A walking toy's right foot is kept nearly level by a strut from the body to the heel. Positions are mm from the upper pivot; "out" is from the strut's own middle plane.

- Upper pivot: a fixed 2.5 mm steel rod. The space on it is 1.4 mm to either side of the plane.
- Lower pivot: a 2 mm steel pin, 3.9 rearward and 74.05 below, between lugs at −3.0 and +13.6 out.
- In the way at mid-stride, and swinging with the leg: a 4.2 mm post, 0.5 forward and 19 below; the knee's 5.4 mm hub, 14 forward and 27.5 below; two 5.2 mm posts, 12.7 forward and 41 below, and 10.5 forward and 57 below.
- Also in the way: a crank pin up to 4.9 mm thick, which sweeps a 9.7 mm circle about a centre 8.1 forward and 7.05 below.
- The ankle swings 11 mm each way, 69 times a minute.
- With the toy's whole weight on the toe, and a spring at the ankle that lifts the toe, the strut is pulled with 8 N.
- Greased, no service. 200,000 a year.

A straight bar between the pivots would run through the first post. The strut therefore runs down behind the crank pin's circle, bends forward between it and that post, passes behind the knee's hub and the two lower posts, and comes back to the heel.

The detour takes it about 9.7 mm off the straight line, so a pull also bends it. It is widest there, 5.2 mm by 2.2 mm thick. The stress is highest at the bend above, in front of the first post, where the strut is 8.9 mm off the line and 4.6 mm wide. 8 N × 8.9 mm over a section modulus of 7.8 mm³ makes 9 MPa, and the direct pull adds 1 MPa, which leaves acetal ample reserve for rough handling. The strut isn't stiff, though: the same pull stretches it by about 0.5 mm, which lifts the toe by about 2.4°. That still leaves the foot nearly level.

The 2.2 mm thickness leaves 0.3 mm to either side on the rod. At the heel a hub 16.2 mm long fills the room between the lugs, which holds the strut upright and in line without washers.

Both bores have 0.1 mm of play, since looseness here would change the angle of the foot. Acetal runs on the steel pins without bushes. The mould parts in the strut's middle plane, and two pins from the ends form the long heel bore.

CAD program (build123d, mm):

```python
"""Right rear strut, the mirror image of the left one.

X points rearward and Y up. The upper pivot is at (8.11, 91.05), and Z = 0 is the strut's middle plane.
Out is -Z on the right strut and +Z on the left one.
"""

import cmath
import math
from functools import cache
from build123d import *

def onward(start, length, lean):
    """The point at that distance from another, so many degrees off the vertical."""
    return (start[0] + length * math.sin(math.radians(lean)), start[1] + length * math.cos(math.radians(lean)))


BOSS_DRAFT = 0.6
PLAY = 0.1
SHAFT_D = 2.0
CRANK = (0, 84)
MODULE, STAGES = 0.5, [(9, 25), (9, 29), (9, 31), (10, 33)]  # pinion and wheel, from the motor to the crankshaft
CENTRES = [MODULE * sum(stage) / 2 for stage in STAGES]
ROD = onward(CRANK, CENTRES[3], 49)
HEEL = (12, 17)
STRUT_Z = 19.9
STRUT_T = 2.2
STRUT_PATH, STRUT_WIDTHS = [ROD, (7.6, 81), (0.2, 72.8), (0.1, 58), (6.2, 31), HEEL], [4.6, 3.8, 4.6, 5.2, 4.4, 4.4]
ROD_D = 2.5
FOOT_X = 25.2
LUG_X = (8.3, 10)


def tan(degrees):
    return math.tan(math.radians(degrees))


def flat(corners):
    return Face(Wire.make_polygon(corners))


def post(at, d, z0, z1, draft=BOSS_DRAFT):
    """A round boss or hole of diameter d at z0; it narrows toward z1 by its draft."""
    plane, high = Plane((*at, z0), x_dir=(0.6, 0.8, 0), z_dir=(0, 0, z1 - z0)), abs(z1 - z0)
    return Solid.make_cone(d / 2, d / 2 - high * tan(draft), high, plane) if draft else Solid.make_cylinder(d / 2, high, plane)


def turned(profile, at=(0, 0)):
    """A solid of revolution about Z from its outline (radius, z), closed to the axis at both ends."""
    corners = [(0, profile[0][1]), *profile, (0, profile[-1][1])]
    return Solid.revolve(flat([(at[0] + 0.6 * r, at[1] + 0.8 * r, z) for r, z in corners]), 360, Axis((*at, 0), (0, 0, 1)))


def bore(d, z0, z1, at=(0, 0), lead=0.2):
    """A shaft's hole with a lead-in at both mouths."""
    return turned([(d / 2 + lead + 0.05, z0 - 0.05), (d / 2, z0 + lead), (d / 2, z1 - lead), (d / 2 + lead + 0.05, z1 + 0.05)], at)


def mirrored(part):
    with BuildPart() as other:
        add(part)
        mirror(about=Plane.XY, mode=Mode.REPLACE)
    return other.part


def bar(path, *widths):
    """The outline of a bar that follows a path, with one width or one at each corner."""
    corners = [(complex(*at), wide / 2) for at, wide in zip(path, widths * len(path))]
    with BuildSketch() as outline:
        for (a, ra), (b, rb) in zip(corners, corners[1:]):
            ahead, splay = (b - a) / abs(b - a), cmath.rect(1, math.acos((ra - rb) / abs(b - a)))
            points = [a + ra * ahead / splay, b + rb * ahead / splay, b + rb * ahead, b + rb * ahead * splay, a + ra * ahead * splay, a - ra * ahead]
            p = [(q.real, q.imag) for q in points]
            with BuildLine():
                Line(p[0], p[1])
                ThreePointArc(*p[1:4])
                Line(p[3], p[4])
                ThreePointArc(p[4], p[5], p[0])
            make_face()
    return outline.sketch


@cache
def make_left_rear_strut():
    hub = [FOOT_X - STRUT_Z + way * (LUG_X[0] - 0.2) for way in (-1, 1)]  # it fills the room between the sole's lugs
    with BuildPart() as strut:
        extrude(bar(STRUT_PATH, *STRUT_WIDTHS), amount=STRUT_T / 2, both=True)
        add([post(HEEL, STRUT_WIDTHS[-1] - 0.1, 0, end) for end in hub])
        add([bore(ROD_D + PLAY, -STRUT_T / 2, STRUT_T / 2, ROD, 0.3), bore(SHAFT_D + PLAY, *hub, HEEL, 0.3)], mode=Mode.SUBTRACT)
    return strut.part


@cache
def make_right_rear_strut():
    return mirrored(make_left_rear_strut())


result = make_right_rear_strut()
```
